Each of the two lid levers on the dust collector pulls the lid up by a vertical rod. Take the pin at the rod's top as datum, with the lid shut.

The pin is a 5 mm rivet between two links whose inner faces are 13.2 mm apart. A fixed guide of 12 mm bore surrounds the rod from 13 to 39 mm below the pin. The rod rises 32 mm. At mid-stroke the links slant by 24°, and the pin is then 32 mm above the guide. With the lid up, the lever's boss comes within 16 mm above the pin.

The lid's seat is a stack 14 mm thick with a 10.4 mm bore, its top 86 mm below the pin. Its height on the rod must adjust by 5 mm either way and then stay put. The lid itself lies 154 mm below the pin.

Suction and weight pull with 280 N. The shop is dusty. Quantity: 4,000 a year.

Sideways force stresses this rod more than the pull does. If the full 280 N lasted to mid-stroke, the slanting links would push the rod with 280 × tan 24° = 125 N, 32 mm above the guide. On 11.9 mm diameter that bends it to 125 × 32/165 = 24 MPa. The pull alone gives 280/51 = 5.5 MPa across the pin hole.

The rod is round with a thread, so it is turned from free-cutting 11SMnPb30 and zinc-plated against rust. It has 0.1 mm of play in the guide. The plain part runs 71 mm below the pin, so with the lid up the guide just reaches its end, and never the thread.

Below that, M10 passes through the seat's bore and runs from 75 to 119 mm under the pin. Nuts above and below the seat set its height and lock it. The rod ends 8 mm above the middle of its 5.2 mm cross hole, which keeps it clear of the lever's boss.

CAD program (CadQuery, mm):

```python
"""Lift rod. Hangs from its eye; the lower end is threaded M10."""

import cadquery as cq

PIN_HOLE = 5.2
ROD_D, ROD_HEAD, ROD_PLAIN, ROD_L = 12, 8, 72, 119
ROD_PLAY, ROD_THREAD, ROD_CHAMFER = 0.1, 10, 1


def half_section(*points):
    """A closed outline of (r, z) points, to revolve."""
    return cq.Workplane("XZ").polyline(points).close()


r, end = (ROD_D - ROD_PLAY) / 2, ROD_THREAD / 2
rod = (
    half_section(
        (0, ROD_HEAD),
        (r, ROD_HEAD),
        (r, ROD_CHAMFER - ROD_PLAIN),
        (end, -ROD_PLAIN),
        (end, -ROD_L),
        (0, -ROD_L),
    )
    .revolve(360, (0, 0, 0), (0, 1, 0))
    .faces("<Z or >Z")
    .edges()
    .chamfer(ROD_CHAMFER)
    .cut(cq.Workplane("XZ").circle(PIN_HOLE / 2).extrude(ROD_D, both=True))
)

result = rod
```
